This is the rigid core of a prosthetic thumb's last segment. Its hinge is the datum, with z toward the tip.

It swings in a fork with a slot 8.1 mm wide and cheeks of 8.2 mm radius, and bends up to 59° toward the thumb's pad. The bearing is a bush of 5.5 mm outside diameter. A steel plate, 3 mm thick, has an eye of 4.2 mm radius round the hinge and a shank 6 mm wide that reaches 12.5 mm up from it; an arm 5.2 mm wide goes to the link's pin, 4.7 mm below the hinge and 2.6 mm behind. The plate lies from 2.45 mm left of the middle to 0.55 mm right, and takes the force of a link that moves on its left. Curved tracks in both cheeks, from 4.5 mm radius outward and reaching 6.9 mm from the middle, end 40° behind the z direction. There the tip must stop, 5° past straight, with 50 N pushing its end back at 30 mm. A soft cap cast over it from z 13.5 must not pull off. One per hand, fifty a year.

The steel plate carries the link's force, which leaves the plastic three tasks: hold the plate, stop the joint and grip the cap. A PETG print does that without tooling, and the bush's hole is reamed.

The tongue is 7.6 mm thick, 0.25 mm clear of the fork on each side. Its left part is cut away round the hinge for plate and link; a 3.15 mm wall stays on the right to back the plate. Above, a 6.2 mm wide slot takes the plate's shank with glue.

Two lugs run in the fork's tracks, with their stop faces 35° behind the z direction. At the stop they carry 50 × 30 / 6.5 = 231 N on about 18 mm² together, or 13 MPa.

From z 13.5 a stub tapers from 12.6 × 12.4 mm to 9 × 8 mm at z 25. A neck 1.4 mm deep at its root and a 3.5 mm cross hole fill with the cap's rubber and lock it.

CAD program (CadQuery, mm):

```python
"""Thumb tip."""

import math
import cadquery as cq

BUSH_D = 5.5
GLUE_GAP = 0.1
PLATE_X = -2.45
PLATE_T = 3
PLATE_W = 6
PLATE_L = 12.5
TONGUE_W = 7.6
TONGUE_R = 7.8
LUG_X = 6.65
LUG_R = 4.75
LUG_ANGLES = (-125, -70)
CHEEK_R, NECK_W, NECK_R, CAP_Z, SHOULDER_Z = 8.2, 15.2, 5.5, 13.5, 10.2
CORES = {"long": (47, 8), "medium": (40, 8), "short": (33.5, 6.8), "thumb": (25, -1)}  # the core's end: z and y
CORE_ROOT, CORE_END, BEAD, CAP_KEY_D = (12.6, 12.4, 4.5), (9, 8, 3), (1.4, 3), 3.5  # width, depth, corner; the neck: depth and height


def polar(radius, angle):
    """(y, z) at this radius from the hinge, the angle counted from +y, the pad's side, toward -z."""
    return radius * math.cos(math.radians(angle)), -radius * math.sin(math.radians(angle))


def sector(plane, inner, outer, start, end):
    """A part of a ring about a pivot, between two radii and two angles."""
    middle = (start + end) / 2
    return (
        plane.moveTo(*polar(inner, start))
        .threePointArc(polar(inner, middle), polar(inner, end))
        .lineTo(*polar(outer, end))
        .threePointArc(polar(outer, middle), polar(outer, start))
        .close()
    )


def core(size):
    """The tapered stub that a cap is cast on. The silicone fills a neck at its root and a hole through its middle, so the cap can't be pulled off."""
    (z, y), (depth, height) = CORES[size], BEAD

    def section(level, inset):
        part_way = (level - CAP_Z) / (z - CAP_Z)
        width, thickness, corner = (a + (b - a) * part_way for a, b in zip(CORE_ROOT, CORE_END))
        return (
            cq.Sketch()
            .rect(width - 2 * inset, thickness - 2 * inset)
            .vertices()
            .fillet(corner - inset)
            .moved(cq.Location((0, y * part_way, level)))
        )

    neck_top = CAP_Z + height
    neck = cq.Workplane("XY").placeSketch(section(CAP_Z, depth), section(neck_top, depth)).loft(ruled=True)
    stub = cq.Workplane("XY").placeSketch(section(neck_top, 0), section(z, 0)).loft(ruled=True)
    key = (
        cq.Workplane("YZ", origin=(0, 0.6 * y, CAP_Z + 0.6 * (z - CAP_Z)))
        .circle(CAP_KEY_D / 2)
        .extrude(CORE_ROOT[0], both=True)
    )
    return neck.union(stub).cut(key)


size = "thumb"

wall = PLATE_X + PLATE_T + GLUE_GAP

part = (
    cq.Workplane("XY", origin=(0, 0, -TONGUE_R - 1))
    .rect(NECK_W, 2 * TONGUE_R + 0.4)
    .extrude(CAP_Z + TONGUE_R + 1)
    .edges("|Z")
    .fillet(NECK_R)
)
part = part.intersect(
    cq.Workplane("YZ")
    .moveTo(-TONGUE_R, CAP_Z + 1)
    .lineTo(-TONGUE_R, 0)
    .threePointArc((0, -TONGUE_R), (TONGUE_R, 0))
    .lineTo(TONGUE_R, CAP_Z + 1)
    .close()
    .extrude(NECK_W, both=True)
)

for side in (1, -1):  # shoulders over the fork's cheeks
    plane = cq.Workplane("YZ", origin=(side * TONGUE_W / 2, 0, 0))
    part = part.cut(plane.circle(CHEEK_R + 0.4).extrude(side * NECK_W))
    part = part.cut(
        cq.Workplane("YZ", origin=(side * TONGUE_W / 2, 0, 0))
        .polyline([(-12, -12), (12, -12), (12, SHOULDER_Z), (0, CHEEK_R + 0.4), (0, 0), (-12, 0)])
        .close()
        .extrude(side * NECK_W)
    )

# the recess for plate and link
recess = cq.Workplane("YZ", origin=(wall, 0, 0)).circle(TONGUE_R - 0.9).extrude(-TONGUE_W)
recess = recess.union(
    cq.Workplane("YZ", origin=(wall, 0, 0))
    .polyline([(0, 1), (-5.6, -3), (-5.6, -12), (12, -12), (12, 1)])
    .close()
    .extrude(-TONGUE_W)
)
part = part.cut(recess)

for side in (1, -1):  # the back stop's lugs
    plane = cq.Workplane("YZ", origin=(side * TONGUE_W / 2, 0, 0))
    part = part.union(sector(plane, LUG_R, CHEEK_R + 1, *LUG_ANGLES).extrude(side * (LUG_X - TONGUE_W / 2)))

part = part.union(core(size))
part = part.cut(
    cq.Workplane("XY")
    .box(wall - PLATE_X + GLUE_GAP, PLATE_W + 2 * GLUE_GAP, PLATE_L + 0.3, centered=(False, True, False))
    .translate((PLATE_X - GLUE_GAP, 0, 0))
)
part = part.cut(cq.Workplane("YZ").circle(BUSH_D / 2).extrude(NECK_W, both=True))

result = part
```
